Suction cups stand on a hollow bar, 44.45 mm square with a 3 mm wall, and this part carries one cup and passes its vacuum through the bar. In front it takes a hollow stem with a 24 mm long M20 x 1.5 thread and a shoulder; at the back, a push-in fitting with an 8 mm long G1/4 thread. The cup's back lies 51.5 mm in front of the bar, and the stem's spanner hexagon needs at least 25 mm of that. The glass face is 102 mm in front of the bar. With one suction circuit lost, a cup carries about 700 N sideways at that face. Vacuum must not leak into the bar. 1,080 a year.

A round bar that passes right through both walls gives the stem a firm root and keeps the vacuum out of the hollow bar. It is 31.75 mm in diameter and 65.45 mm long. It stands out 18 mm in front, which leaves 33.5 mm for the stem's hexagon, and 3 mm behind for a weld.

At the bar's front face the sideways load bends it with 700 x 0.102 = 71 N m. Around the 20 mm threaded bore that makes about 27 MPa.

One 11.8 mm drill runs the whole length, because that is also the tapping size for G1/4. The front is then opened to 30 mm depth and threaded M20 x 1.5. S235 is chosen because the boss is welded, and the threads are masked before painting.

CAD program (CadQuery, mm):

```python
"""Cup boss. z runs from its rear end, 3 mm behind the bar, toward the cup."""

import cadquery as cq

BAR = 44.45
BOSS_D, BOSS_BACK, BOSS_FRONT = 31.75, BAR / 2 + 3, BAR / 2 + 18
BOSS_THREAD = 30
G14 = (13.16, 1.337)

BOSS_BORE = 11.8
BOSS_PORT = 14

length = BOSS_BACK + BOSS_FRONT

result = (
    cq.Workplane("XY")
    .circle(BOSS_D / 2)
    .extrude(length)
    .faces("<Z or >Z")
    .edges()
    .chamfer(0.5)
    .faces(">Z")
    .workplane(origin=(0, 0, length))
    .cboreHole(BOSS_BORE, 20, BOSS_THREAD)
    .faces("<Z")
    .workplane(origin=(0, 0, 0))
    .hole(G14[0], BOSS_PORT)
)
```
